- Closes the round hole in the side of a robot's elbow and keeps the upper arm's shell centred on the steel tube inside. Each elbow has one on either side: 200 a year.
- Distances run outward from the elbow's centre, along the cap's axis.
- Tube: 20 mm square with 3 mm corners, wall 1.5; flat face at 10 mm, with a 3.4 mm hole on the axis. The axis lies 3.8 mm behind the face's middle, so the flat ends 3.2 mm behind the axis and the tube 6.2 mm.
- Shell: rotomoulded in PA6 and painted; a hollow ball, 43 mm outside radius and 3 thick, which runs upward into a sleeve of 39.5 mm outside radius. It has a 38.4 mm hole on the axis.
- The forearm's edge passes 24 mm from the axis.
- No farther out than 50 mm, so that the shoulders stay the robot's widest place.
- In full view; painted; bumped by chairs.
- Removable with a screwdriver.

The cap reaches from the tube to the outside of the shell and is round throughout, so it is turned from ABS rod. At 200 a year that needs no mould.

- A 16 mm stem stands on the tube's face. It overhangs the tube's rear edge by 1.8 mm, but the screw pulls within the flat, so the stem sits square. A 4.2 mm self-tapping screw holds it, sunk down an 8.5 mm bore to a seat 4 mm above the tube. A short screw is then enough, and its head lies 20 mm down the bore.
- A 38 mm body fills the shell's hole with 0.2 mm all round. It lies from 32 to 40.1 mm out, across the whole wall, and so centres the shell.
- A 44 mm flange hides the hole's edge. It begins about 1.6 mm outside the ball and stays 2 mm from the forearm. A gap of 0.6 mm parts it from the sleeve above: shrinkage and swelling can leave the shell 0.7% larger, or 0.3 mm there, and paint takes about 0.1 mm more. That leaves 0.2 mm, so tightening the screw can't squeeze the shell; a gap of 0.1 mm would be 0.3 mm too small.
- The outer face is dished 6 mm deep and ends at 43.5 mm.

The part in build123d (millimetres):

```python
"""Elbow cap."""

import math
from build123d import *

ARM_R = 39.5
CLEAR = {3: 3.4, 4: 4.5, 5: 5.5, 6: 6.6, 8: 9}  # clearance holes
CLIP_GROOVE, SHAFT_GROOVE = (29.4, 1.3), (11.5, 1.1)  # DIN 472 28 x 1.2 and DIN 471 12 x 1
ARM_TUBE = 20
ELBOW_CAP_D = 44
ELBOW_CAP_BODY = 38
EDGE = 0.4
ELBOW_CAP, ELBOW_CAP_SEAT = (ARM_TUBE / 2, (16, 32), (ELBOW_CAP_BODY, ARM_R + 0.6), (ELBOW_CAP_D, ARM_R + 4)), 14  # flange 0.6 off the sleeve
ELBOW_DISH = [(17.5, ARM_R + 4), (13, ARM_R - 2)]  # radius at its mouth and at its floor


def drill(plane, d, depth=8):
    """A round hole, square to a plane and that deep below it."""
    add(Solid.make_cylinder(d / 2, depth + 3, plane.offset(-depth)), mode=Mode.SUBTRACT)


def profile(steps, bore=False, edge=EDGE):
    """The corners (radius, z) of a stepped outside or bore, with its edges broken."""
    start, *steps = steps
    way, far, corners = (1, math.inf, []) if bore else (-1, 0, [])
    sizes = [far, *(d for d, _ in steps), far]
    for before, (d, end), after in zip(sizes, steps, sizes[2:]):
        corners += [(d / 2 + way * edge, start), (d / 2, start + edge)] if (before - d) * way > 0 else [(d / 2, start)]
        corners += [(d / 2, end - edge), (d / 2 + way * edge, end)] if (after - d) * way > 0 else [(d / 2, end)]
        start = end
    return corners


def half_section(outside, bore=None, groove=None, edge=EDGE):
    """groove: where a circlip's groove begins, in the bore if there is one."""
    with BuildSketch(Plane.XZ) as half:
        outer, inner = profile(outside, edge=edge), profile(bore, True) if bore else [(0, outside[0]), (0, outside[-1][1])]
        Polygon(*outer, *reversed(inner), align=None)
        if groove:
            d, width = CLIP_GROOVE if bore else SHAFT_GROOVE
            with Locations((d / 2, groove)):
                Rectangle(2, width, align=(Align.MAX if bore else Align.MIN, Align.MIN), mode=Mode.SUBTRACT)
    return half.sketch


def spacer(steps, d, edge=EDGE):
    with BuildPart() as piece:
        revolve(half_section(steps, edge=edge), Axis.Z)
        drill(Plane.XY.offset(steps[-1][1]), d, steps[-1][1] - steps[0])
    return piece.part


ELBOW_CAP_BORE = 8.5

with BuildPart() as cap:
    add(spacer(ELBOW_CAP, CLEAR[4]))
    drill(Plane.XY.offset(ELBOW_CAP[-1][1]), ELBOW_CAP_BORE, ELBOW_CAP[-1][1] - ELBOW_CAP_SEAT)
    with BuildSketch(Plane.XZ):
        Polygon(*ELBOW_DISH, *((0, z) for _, z in reversed(ELBOW_DISH)), align=None)
    revolve(axis=Axis.Z, mode=Mode.SUBTRACT)

result = cap.part
```
